- Outer ring of a brushless motor's spinning bell: closes the magnetic circuit and holds the magnets in.
- Datum: the motor's mounting face, on its axis.
- Magnets: 14 arcs of 21°, 0.33 g each, z = 6.7 to 13.7, inner radius 11.2, outer radius 12.63, bonded to the ring. Field in the air gap about 1.26 T.
- Cap: shoulder at z = 15, with a 25.35 spigot below it that is pressed into the ring. The cap's rim will be turned to suit the ring's outside.
- Motor leads pass out underneath, below z = 4.
- Room: 30 mm diameter.
- Speed: up to 49,400 rpm unloaded.
- Outdoor use; 6,000 a year.

The ring has to carry flux, which rules out aluminium and most stainless steels. Mild steel does it cheaply; it is turned from tube and painted against rust.

The bore is 25.3 mm, which leaves 0.02 mm for the bond behind the magnets and a 0.05 mm press on the cap. The wall follows from the flux. Half a magnet's share, 1.26 T × 2.05 × 7 mm, crosses a section of 1.3 × 10 mm, so the steel averages about 1.4 T, below its knee. If the ring were only as tall as the magnets, the same wall would be near 2 T and saturated. So it runs from z = 5 to 15, past them at both ends.

Speed doesn't overload it. At 49,400 rpm the ring's own mass and the magnets make about 55 MPa of hoop stress, against 235 MPa yield. A 0.3 mm chamfer at the top of the bore leads the spigot in.

The model, in build123d:

```python
"""Flux ring."""

from build123d import *

BELL_D, RING_Z, RING_H = 27.9, 5, 10
RING_BORE = 25.3  # the wall carries the magnets' flux below the steel's knee
LEAD_IN = 0.3


def level(z):
    return Plane.XY.offset(z)


with BuildPart() as ring:
    with BuildSketch(level(RING_Z)):
        Circle(BELL_D / 2)
        Circle(RING_BORE / 2, mode=Mode.SUBTRACT)
    extrude(amount=RING_H)
    chamfer(ring.edges().filter_by(GeomType.CIRCLE).filter_by(lambda e: (e.radius < BELL_D / 2 - 0.1) == (e.center().Z > RING_Z + 1)), LEAD_IN)

result = ring.part
```
